Lower shell of an SFP+ optical plug, carrying all else. Millimetres: x from stop face toward cable, z up from underside.

- Cage 14 x 8.95; body 13.55 x 8.55 ±0.15, rear x −47.5; underside open for the last 10.4, 11.9 wide.
- Triangular latch post below, 2.65 x 2.6 x 0.65, square face x −2.5: 90 N.
- Board 10 wide, 7.6 from x −25.6 on, underside z 2.25; notches R0.9 at (−32.5, ±5.3).
- Cover: nose joint z 4.2, skirts to y ±5.35, earthed every 7; rear tongue, 9.2 wide, held down at z 7.35, x −47.1 to −46.1; M1.6 screws at (4.3, ±4.8).
- Cable axis z 4.2: flange Ø5.6 x 1 from x −1.5, 90 N; then sleeve Ø4.3, flattening to 5.75 x 2.25; boot, lip 7 x 4.8 from x 5.3 to 6.6, then neck 7 x 3.6.
- Release wedges, y ±1.5 to ±2.3, crowns (x −5.5, z 2.1): pulled out 2.7, they must sink 1. Their slider's jaws, y ±3.8 to ±5.45, reach z 1.6 and run between x 1.6 and 6.6.
- Sliding 1.2 wires, y ±5.25, z 0.8, from x −24.5.
- Clip lips hook at z 3.75, x 0.9 to 6.7.
- Earthing collar, 0.08 thick, x −16.1 to −0.2; barbs at its rear edge, 1.2 wide at y ±3.2, spring up 0.4.
- 200,000 yearly; straight-opening tools.

So many seats, ramps and stops in one small conductive piece, 200,000 times a year, point to zinc die casting, tumbled and nickel plated. The die opens straight, so the board keys and the ribs all rise from the floor or a ledge under them, with draft. Only the screw holes are drilled and tapped afterwards.

The floor is 0.8 mm. The board lies on side ledges at z 2.25, and its notches wedge on two tapered keys with 0.04 mm of crush. Six ribs a side, 7 mm apart, bite the cover's skirts by the same amount and earth them.

The ramps slope at 22°: 2.7 x tan 22° = 1.09 mm, enough for the 1 mm asked. Tracks 1.4 mm wide give the wires 0.1 mm a side. The post is solid with the floor; 90 N over its 3.4 mm² root is 26 MPa in shear, low for zinc. Under the collar the body is recessed 0.1 mm at top and bottom and 0.175 mm at each side, so the 0.08 mm strip lies below the surface.

The body's width is set by its foot, where 0.6° of draft has taken off 0.18 mm: 13.5 mm at the top would leave 13.32 mm, 0.08 mm under the least width allowed. Behind the collar the body is therefore 13.65 mm wide at the top and 13.47 mm at the foot, inside the limits of 13.40 and 13.70 mm.

The model, in CadQuery:

```python
"""Base."""

from math import radians, tan
import cadquery as cq

REAR, HALF, HEIGHT, CORNER = -47.5, 6.825, 8.5, 0.5  # HALF is at the top; the draft narrows the foot
OPEN_X, OPEN_HALF = REAR + 10.4, 5.95
POST_X, POST_L, POST_W, POST_H = REAR + 45, 2.65, 2.6, 0.65
CARD_Z = 2.25
NOSE_L, NOSE_HALF, NOSE_TOP, SEAM = 7.5, 6.9, 8.65, 4.2
ROOM_HALF, LID_HALF, LID_TOP, BRIDGE_X, REAR_CHAMFER = 5.5, 5.35, 8.25, -46.1, 2.0
WALL, BLEND, OUT_DRAFT, IN_DRAFT, SHUT_DRAFT, PLAY = 0.8, 0.3, 0.6, 1.5, 3.0, 0.1
CEILING = LID_TOP - WALL
BRIDGE_Z, LEDGE_HALF, ROOM_END, SADDLE_X, FLOOR_END = 7.35, 4.5, 2.5, -2.6, -17.0
DECK_X, DECK_Z = -11.5, 3.0  # the roof of the ramps
CRUSH, RIB_X, RIB_PITCH, RIBS, RIB_R, RIB_TOP = 0.04, -36.5, 7.0, 6, 0.6, 7.0
KEY_X = -32.5
KEY_Y = 5.3
KEY_D = 1.8
KEY_H = 1.5
KEY_TAPER = 6
SCREW_X = 4.3
SCREW_Y = 4.8
SCREW_D = 1.6
SCREWS = [(SCREW_X, SCREW_Y), (SCREW_X, -SCREW_Y)]
COLLAR_X = -16.1
SLIT = 0.3
RECESS = 0.1
COLLAR_HALF = 6.65  # the body under the collar, at the top
FINGER_PITCH = 2.4
FINGER_W = FINGER_PITCH - SLIT
UNDER_FINGER, LATCH_NOTCH_X = 4.4, -7.0
BARB, BARB_Y, BARB_W = [(-12.6, 0), (COLLAR_X, -0.4)], 3.2, 1.2
RAMP_ANGLE = 22
CHANNEL_Z = 0.95
TINE_IN = 1.5
TINE_OUT = 2.3
WEDGE_X = -5.5
WEDGE_Z = 2.1
WEDGE_TOE = 0.7
SLIDER_X = 0.8
RAIL_IN = 3.8
SEAT_IN = 2.7
CLIP_END = 6.7
CLIP_T = 0.25
CLIP_R = 0.25
CLIP_Z = -1.6
CLIP_TOP = 4.0
CLIP_LIP = 6.15
WIRE_D = 1.2
RUNNER_X = -24.5
RUNNER_Y = 5.25
RUNNER_Z = 0.8
TRACK_X, TRACK_HALF, TRACK_Z, TRACK_WALL = RUNNER_X - 0.3, WIRE_D / 2 + PLAY, 1.75, 0.6
TRACK_IN = RUNNER_Y - TRACK_HALF
TRACK_ROOF = [(TRACK_X, RUNNER_Z + TRACK_HALF), (TRACK_X + 10, TRACK_Z), (NOSE_L, TRACK_Z)]  # rises clear of the wire as it bows
BOOT_R = 1.2
BOOT_LIP_L, BOOT_NECK_L, BOOT_LIP, BOOT_NECK = 1.3, 0.9, (7.0, 4.8), (7.0, 3.6)
ANCHOR_X = -1.5
ANCHOR_FLANGE = 5.6
ANCHOR_FLANGE_T = 1.0
ANCHOR_L = 4.0
TUBE_D = 4.5
RING_X = ANCHOR_X + ANCHOR_FLANGE_T
RING_ROUND = ANCHOR_L - ANCHOR_FLANGE_T
RING_STEP = 1.2
RING_FLAT = (5.75, 2.25)


def plan(x0, x1, half, z, y=0, radius=0):
    """A level rectangle at height z."""
    outline = cq.Sketch().rect(x1 - x0, 2 * half)
    if radius:
        outline = outline.vertices().fillet(radius)
    return cq.Workplane("XY", origin=((x0 + x1) / 2, y, z)).placeSketch(outline)


def side_view(points, half, y=0):
    """A prism on an outline of (x, z) points, reaching half to each side of y."""
    return cq.Workplane("XZ", origin=(0, y + half, 0)).polyline(points).close().extrude(2 * half)


def section(x, size, radius, z=0):
    """A rounded rectangle across the plug."""
    outline = cq.Sketch().rect(*size).vertices().fillet(radius)
    return cq.Workplane("YZ", origin=(x, 0, z)).placeSketch(outline)


def oval(x, size, z=0):
    """A section across the plug with half-round edges; round, if its sizes are equal."""
    across = cq.Workplane("YZ", origin=(x, 0, z))
    return across.slot2D(*size) if size[0] > size[1] else across.circle(size[0] / 2)


def shell_section(x, half=HALF, inset=0):
    """The body's outline, with its draft."""
    top = HEIGHT - inset
    foot = half - (top - inset) * tan(radians(OUT_DRAFT))
    outline = (
        cq.Sketch()
        .polygon([(-foot, inset), (foot, inset), (half, top), (-half, top), (-foot, inset)])
        .vertices()
        .fillet(CORNER)
    )
    return cq.Workplane("YZ", origin=(x, 0, 0)).placeSketch(outline)


def cable_seat():
    """The room for fibres, anchor, crimp ring and boot, half in each shell."""
    lip_x, neck_x = NOSE_L - BOOT_NECK_L - BOOT_LIP_L - PLAY, NOSE_L - BOOT_NECK_L
    step_x, wide = RING_X + RING_ROUND, RING_FLAT[0] + 2 * PLAY
    rooms = [(ANCHOR_X - PLAY, RING_X, [ANCHOR_FLANGE + 2 * PLAY] * 2),
             (step_x - PLAY, step_x + RING_STEP + PLAY, (wide + PLAY, TUBE_D + PLAY)), (step_x, lip_x, (wide, RING_FLAT[1] + PLAY))]
    seat = oval(SADDLE_X - 1, (TUBE_D, TUBE_D), SEAM).extrude(step_x - SADDLE_X + 1)
    for x0, x1, size in rooms:
        seat = seat.union(oval(x0, size, SEAM).extrude(x1 - x0))
    seat = seat.union(section(lip_x, [s + PLAY for s in BOOT_LIP], BOOT_R, SEAM).extrude(neck_x - lip_x))
    return seat.union(section(neck_x, BOOT_NECK, BOOT_R, SEAM).extrude(2))


def lean(z, z0=SEAM):
    """How far a face on which the die halves shut has leaned at height z."""
    return (z - z0) * tan(radians(SHUT_DRAFT))


def wall_end(z):
    """Where the base's walls end, against the cover's cap."""
    return lean(NOSE_TOP, z) - PLAY / 2


tapped = True

recess_x, shoulder = COLLAR_X - PLAY, TRACK_HALF + TRACK_WALL

# body, recessed under the collar but for the seat of the cage's tongue, and its ends
base = (
    shell_section(REAR).extrude(recess_x - REAR)
    .union(shell_section(recess_x, COLLAR_HALF, RECESS).extrude(SLIDER_X - recess_x))
    .union(plan(LATCH_NOTCH_X + PLAY, SLIDER_X, UNDER_FINGER - FINGER_W / 2 - PLAY, 0).extrude(RECESS))
    .intersect(side_view([(REAR + REAR_CHAMFER, 0), (SLIDER_X, 0), (SLIDER_X, SEAM), (wall_end(SEAM), SEAM), (wall_end(HEIGHT), HEIGHT),
                          (REAR + 0.6, HEIGHT), (REAR, HEIGHT - 0.6), (REAR + PLAY, REAR_CHAMFER)], HALF))
)

# nose, with the two feet that stop on the cage's mouth
base = base.union(plan(0, NOSE_L, NOSE_HALF, SEAM).extrude(CHANNEL_Z - SEAM, taper=OUT_DRAFT))
for side in (1, -1):
    base = base.union(
        plan(0, SLIDER_X, (TRACK_IN - SEAT_IN) / 2, RECESS, side * (TRACK_IN + SEAT_IN) / 2).extrude(CLIP_Z - RECESS)
    )

# room for the board, on ledges
floor = (
    plan(OPEN_X + WALL, FLOOR_END, LEDGE_HALF, CARD_Z, radius=0.6)
    .extrude(WALL - CARD_Z)
    .faces("<Z").edges().fillet(BLEND)
)
opening_lean = lean(BRIDGE_Z, 0)
opening = (
    cq.Workplane("XY", origin=((REAR - 1 + OPEN_X) / 2, 0, 0))
    .rect(OPEN_X - REAR + 1, 2 * OPEN_HALF)
    .workplane(offset=BRIDGE_Z)
    .center(-opening_lean / 2, 0)
    .rect(OPEN_X - opening_lean - REAR + 1, 2 * (OPEN_HALF - PLAY))
    .loft(ruled=True)
)
base = (
    base
    .cut(plan(BRIDGE_X, ROOM_END, ROOM_HALF, HEIGHT, radius=0.6).extrude(CARD_Z - HEIGHT, taper=IN_DRAFT))
    .cut(plan(REAR - 1, BRIDGE_X + 1, ROOM_HALF, HEIGHT).extrude(LID_TOP - HEIGHT, taper=IN_DRAFT))
    .cut(plan(OPEN_X - 1, DECK_X, LEDGE_HALF, CARD_Z).extrude(-0.25))
    .cut(floor)
    .cut(opening)
)

# keys for the board, which rise from the floor, and ribs for the lid's skirts
keys = (
    cq.Workplane("XY", origin=(0, 0, WALL))
    .pushPoints([(KEY_X, KEY_Y), (KEY_X, -KEY_Y)])
    .circle(KEY_D / 2 + CRUSH + (CARD_Z - WALL) * tan(radians(KEY_TAPER)))
    .extrude(CARD_Z + KEY_H - WALL, taper=KEY_TAPER)
)
rib_y = LID_HALF - (CEILING - CARD_Z) * tan(radians(IN_DRAFT)) - CRUSH + RIB_R
ribs = (
    cq.Workplane("XY", origin=(RIB_X + (RIBS - 1) * RIB_PITCH / 2, 0, CARD_Z))
    .rarray(RIB_PITCH, 2 * rib_y, RIBS, 2)
    .circle(RIB_R)
    .extrude(RIB_TOP - CARD_Z, taper=IN_DRAFT)
)
base = base.union(keys).union(ribs)

# shoulders over the tracks, deck, and cable saddle with ribs behind the anchor's flange
for side in (1, -1):
    base = base.union(
        plan(TRACK_X - TRACK_WALL, DECK_X + 1, shoulder - PLAY, WALL, side * (RUNNER_Y - PLAY)).extrude(TRACK_Z + TRACK_WALL - WALL)
    )
flange_rib_y = (ANCHOR_FLANGE + TUBE_D) / 4
flange_ribs = (
    cq.Workplane("XY", origin=(ANCHOR_X + CRUSH - BLEND, 0, CARD_Z))
    .pushPoints([(0, flange_rib_y), (0, -flange_rib_y)])
    .circle(BLEND + lean(DECK_Z, CARD_Z))
    .extrude(SEAM - CARD_Z, taper=SHUT_DRAFT)
)
base = (
    base
    .union(plan(DECK_X, SADDLE_X + 1, ROOM_HALF, CARD_Z).extrude(DECK_Z - CARD_Z))
    .union(plan(SADDLE_X, ROOM_END + 1, ROOM_HALF + PLAY, CARD_Z).extrude(SEAM - CARD_Z, taper=IN_DRAFT))
    .cut(cable_seat())
    .union(flange_ribs)
)

# underside: ramps for the wedges, tracks for the bail's ends, room for the slider's jaws and the collar's barbs, latch post
slope, back = tan(radians(RAMP_ANGLE)), WEDGE_X - WEDGE_TOE - 0.3
ramp = [(back, -1), (1, -1), (1, CHANNEL_Z), (WEDGE_X + (WEDGE_Z - CHANNEL_Z) / slope, CHANNEL_Z),
        (WEDGE_X - 2 * PLAY / slope, WEDGE_Z + 2 * PLAY), (back, WEDGE_Z + 2 * PLAY)]
jaw_in = RAIL_IN - PLAY
for side in (1, -1):
    base = (
        base
        .cut(side_view(ramp, (TINE_OUT - TINE_IN) / 2 + 0.15, side * (TINE_IN + TINE_OUT) / 2))
        .cut(side_view([(TRACK_X, -1), *TRACK_ROOF, (NOSE_L, -1)], TRACK_HALF, side * RUNNER_Y))
        .cut(plan(SLIDER_X, NOSE_L, (NOSE_HALF - jaw_in) / 2, 0, side * (NOSE_HALF + jaw_in) / 2).extrude(TRACK_Z))
        .cut(plan(recess_x, BARB[0][0], BARB_W / 2 + PLAY, RECESS, side * BARB_Y).extrude(PLAY - BARB[1][1]))
    )
post = (
    cq.Workplane("XY")
    .polyline([(POST_X - POST_L, 0), (POST_X, -POST_W / 2), (POST_X, POST_W / 2)])
    .close()
    .extrude(-POST_H)
    .cut(side_view([(POST_X - POST_L, 0), (POST_X - POST_L, -POST_H), (POST_X - 0.8, -POST_H)], POST_W))
)
base = base.union(post)

# recesses and ledges for the latch clip
clip_l = CLIP_END + PLAY - SLIDER_X
clip_plane = cq.Workplane("YZ", origin=(SLIDER_X, 0, SEAM / 2))
clip_room = (
    clip_plane.rect(2 * NOSE_HALF + 1, SEAM + 1).extrude(clip_l)
    .cut(cq.Workplane("YZ", origin=(SLIDER_X, 0, SEAM / 2)).rect(2 * (CLIP_LIP - PLAY), SEAM + 1).extrude(clip_l))
    .cut(section(SLIDER_X, (2 * (NOSE_HALF - CLIP_T), 2 * (CLIP_TOP - CLIP_T)), CLIP_R).extrude(clip_l))
)
base = base.cut(clip_room)

if tapped:
    screw_holes = cq.Workplane("XY", origin=(0, 0, SEAM)).pushPoints(SCREWS).circle(SCREW_D / 2).extrude(-SEAM)  # M1.6
    base = base.cut(screw_holes)

result = base
```
